Two of these lock a ribbon plug into its header and push it out again, by thumb. Yearly need: 40,000. All sizes are from the pivot's axis, "inward" being toward the plug.

- Pivot: a coiled spring pin for a 1.5 mm hole, tight in the lever, free in the header.
- Plug: its end is 3.0 inward. Seated, its underside is 3.5 below and the top of its strain relief 11.05 above. Pulling it takes 30 N, shared by both levers. It should rise about 3 mm.
- Header: a slot 3.2 wide between cheeks that end 6.3 above. Its floor is 6.1 below. In the floor a groove 1.5 wide has a stop face 2.2 inward, from 6.1 to 7.9 below, to be met at 35° outward. The cheeks have grooves 0.7 deep within 1.3 of the axis line, from 3.5 above upward, for holding the lever shut. The cheeks' outer ends lean in from 3.7 outward at 0.7 below to 2.7 outward at the top.

Flame class V-0.

One rigid piece can do both jobs if it has a hook above the pivot and a toe below. I mould it in glass-filled PBT for stiffness, drawn along the pivot.

The hook's underside is 11.05 mm up and closes over the strain relief. The toe reaches 4.6 mm inward, its top 3.6 below the pivot, so it lies 0.1 mm under the seated plug. At 35 degrees its tip has risen 3.3 mm. The thumb pushes about 16.5 mm up, so 15 N at the toe takes 15 x 4.6 / 16.5 = 4 N to start.

The body is 3 mm thick, for the 3.2 mm slot. Above the cheeks it widens to a ribbed pad of 4.4 mm. The sides are recessed 0.6 mm against sink marks.

A spur 1.3 mm thick runs in the floor's groove and ends the swing. A 0.35 mm pip on each side is to hold the lever shut in the cheek's grooves.

CAD program (build123d, mm):

```python
"""Lever. About its pivot, with the hook toward -x."""

from math import radians, tan
from build123d import *

DRAFT = 0.5
PLAY = 0.1  # a side, on mouldings
FLOOR = 6.7
LATCH_H = 14.55
PIVOT_Z = 10.2
PIVOT_D = 1.5
LEVER_T, PAD_W, SPUR_W, LEVER_FACE, LEVER_BACK, HEEL = 3, 4.4, 1.3, -2.6, 3.5, 3.7
TOE_L, SOLE, SPUR, SWING = 4.6, 6.1, (2.3, -7.1), 35


def corners(sketch, *points):
    return [sketch.vertices().sort_by_distance((*p, 0))[0] for p in points]


barb, toe = FLOOR + LATCH_H - PIVOT_Z, FLOOR - PIVOT_Z - PLAY
pad = [(LEVER_FACE, 6.9), (2.3, 6.9), (1.1, 18.1), (LEVER_FACE, 15.3)]
sides = [Plane.XZ.offset(s * PAD_W / 2) for s in (-1, 1)]
with BuildPart() as lever:
    with BuildSketch(Plane.XZ) as side:
        hook = [(-5, 13.1), (-5.3, barb), (-4.4, barb)]
        throat = (LEVER_FACE + 0.4, toe)  # clears the socket's corner as the eject toe lifts it
        Polygon(throat, (-TOE_L, toe), (-TOE_L, toe - 0.8), (-3.2, -SOLE), (-0.5, -SOLE), (LEVER_BACK, -HEEL), (LEVER_BACK, -0.5), pad[1],
                (LEVER_FACE, 14.8), *hook, (-3.8, barb + 0.6), (LEVER_FACE, barb + 0.6), (LEVER_FACE, 0), (throat[0], -1.8), align=None)
        fillet(corners(side, *hook), 0.45)
        fillet(corners(side, throat), 0.8)
    extrude(amount=LEVER_T / 2, both=True, taper=DRAFT)
    with BuildSketch(Plane.XZ) as head:
        Polygon(*pad, align=None)
        fillet(corners(head, pad[2]), 0.9)
    extrude(amount=PAD_W / 2, both=True, taper=DRAFT)
    fillet([edge for side in (0, -1) for edge in lever.edges().group_by(Axis.Y)[side]], 0.25)
    with BuildSketch(Plane.XZ):  # thumb ribs on the pad and the hook
        for at, angle, count in (((-1.6, 16.5), 37, 4), ((-3.7, 14.45), 35, 2)):
            with Locations(Location(at, angle)):
                with GridLocations(0.77, 0, count, 1):
                    Circle(0.5)
    extrude(amount=PAD_W, both=True, mode=Mode.SUBTRACT)
    with BuildSketch(*sides):  # recessed sides
        Polygon((-1.9, 7.7), (1.5, 7.7), (0.65, 15.9), (-0.1, 15.8), (-1.9, 14.4), align=None)
    extrude(amount=0.6, both=True, taper=5, mode=Mode.SUBTRACT)
    for at, d, depth in (((-0.3, 10), 2.8, 0.7), ((0.4, 16.7), 0.8, 0.1)):  # ejector lands
        with BuildSketch(*sides):
            with Locations(at):
                Circle(d / 2)
        extrude(amount=depth, both=True, mode=Mode.SUBTRACT)
    with BuildSketch(Plane.XZ):  # the spur ends the opening swing
        lead = (SPUR[0] - 2 * tan(radians(SWING)), SPUR[1] + 2)
        Polygon(lead, SPUR, (3.2, -6.6), (3.3, -HEEL), align=None)
    extrude(amount=SPUR_W / 2, both=True)
    with BuildSketch(Plane.XZ):  # seat of the pivot pin
        Circle(PIVOT_D / 2)
    extrude(amount=LEVER_T, both=True, mode=Mode.SUBTRACT)
    # detent pips: in the cheeks' grooves when shut, past the cheeks' outer ends when open
    with Locations(*[Plane((0.6, s * LEVER_T / 2, 5.5), z_dir=(0, s, 0)) for s in (-1, 1)]):
        Cone(0.9, 0.4, 0.35, align=(Align.CENTER, Align.CENTER, Align.MIN))

result = lever.part
```
